- Cools one power module in a mains converter. 1,440 a year.
- Datum: the circuit board's top, the module's mounting face and the module's middle.
- Module: base 82 long, 38 high, its centre 26.5 above the board; M4 screws 35 to each side reach 9 mm past its base. Its soldered pins stand 6 in front of the mounting face.
- Board: M4 screws from below, 5 behind the face, 80 to each side, reaching 10 mm above the board.
- A thermistor stands up from the board 5.5 behind the face, 35 toward the fan, and must sense the metal at the module.
- Room: lid 66.5 above the board; next module 77 behind the face; 246 along the air stream, between the heads of two board screws that stand 40 behind the face at one of the converter's modules.
- An 80 mm fan, centred 27 behind the face, blows about 50 m³/h along the part.
- Heat: up to 170 W. Air at up to 40 °C.

Air runs along the part, so a constant section with level fins suits it. At 1,440 a year a 6063 extrusion pays; it is sawn to 230, and only the module's seat is milled flat.

Seven fins at 10 pitch make it 63 high, 3.5 under the lid. An eighth would make 73 and not fit. The fins are 44 long and taper from a 3 mm root. With the 10 mm base the width is 54, centred behind the fan.

The fins offer about 12 x 0.044 x 0.23 = 0.12 m². At an assumed 40 W/m²K, 170 W raises them 35 K above the air; this is to be tested.

The base holds the module screws' 9 mm, and their holes come out midway between two fins. The foot has M4 threads 14 deep, and a well 5.5 across and 19 deep for the thermistor. The mounting face steps back 1.5 over its lowest 4 mm, clear of the solder pads.

The part in build123d (millimetres):

```python
"""Converter heat sink."""

from build123d import *

SINK_W, SINK_BASE, SINK_L, SINK_TAP, FIN_ROOT, FIN_TIP, FIN_PITCH = 54, 10, 230, 14, 3, 1.4, 10
CONVERTER_FINS = 7
SINK_SCREW = 80
SINK_RELIEF = (1.5, 4)
WELL = (5.5, 19)
WELL_X = -5.5
CONVERTER_WELL = -35
BRIDGE_SCREW = 35
BRIDGE_Z = 26.5
CUT = Mode.SUBTRACT
CENTRE = [(0, 0)]


def grid(nu, nv, du, dv, at=(0, 0)):
    return [(at[0] + (i - (nu - 1) / 2) * du, at[1] + (k - (nv - 1) / 2) * dv) for i in range(nu) for k in range(nv)]


def outline(*corners):
    """A polygon of (u, v) corners; (u, v, radius) rounds one."""
    with BuildSketch() as sketch:
        Polygon(*[c[:2] for c in corners], align=None)
        for c in corners:
            if len(c) > 2:
                fillet(sketch.vertices().sort_by_distance((*c[:2], 0))[0], c[2])
    return sketch.sketch


def repeated(sketch, points):
    return Sketch([sketch.face().moved(Pos(*p)) for p in points])


def discs(d, points=CENTRE):
    with BuildSketch() as sketch:
        Circle(d / 2)
    return repeated(sketch.sketch, points)


def prism(sketch, axis, start, end, mode=Mode.ADD):
    """Extrudes along an axis; the sketch is in (y, z), (x, z) or (x, y)."""
    low, high = sorted((start, end))
    plane = {"x": Plane.YZ.offset(low), "y": Plane.XZ.offset(-high), "z": Plane.XY.offset(low)}[axis]
    extrude(plane * sketch, amount=high - low, dir=plane.z_dir, mode=mode)


def holes(d, points, axis, start, end):
    prism(discs(d, points), axis, start, end, CUT)


SINK_FEET = grid(1, 2, 0, 2 * SINK_SCREW, (-SINK_BASE / 2, 0))
BRIDGE_TAPS = grid(2, 1, 2 * BRIDGE_SCREW, 0, (0, BRIDGE_Z))


def sink_section(fins):
    """The mounting face is at x = 0; the fins lie level and taper toward -x, the outer two on their inner side only."""
    taper, (back, rise) = (FIN_ROOT - FIN_TIP) / 2, SINK_RELIEF
    corners = [(0, (fins - 1) * FIN_PITCH + FIN_ROOT), (0, rise), (-back, rise), (-back, 0), (-SINK_W, 0)]
    for k in range(fins - 1):
        low, high = k * FIN_PITCH + FIN_ROOT, (k + 1) * FIN_PITCH
        corners += [(-SINK_W, low - taper), (-SINK_BASE, low), (-SINK_BASE, high), (-SINK_W, high + taper)]
    return corners + [(-SINK_W, corners[0][1])]


fins = CONVERTER_FINS
taps = BRIDGE_TAPS
well = CONVERTER_WELL

with BuildPart() as sink:
    prism(outline(*sink_section(fins)), "y", -SINK_L / 2, SINK_L / 2)
    holes(4, SINK_FEET, "z", 0, SINK_TAP)
    holes(4, taps, "x", -SINK_BASE, 0)
    holes(WELL[0], [(WELL_X, well)], "z", 0, WELL[1])

result = sink.part
```
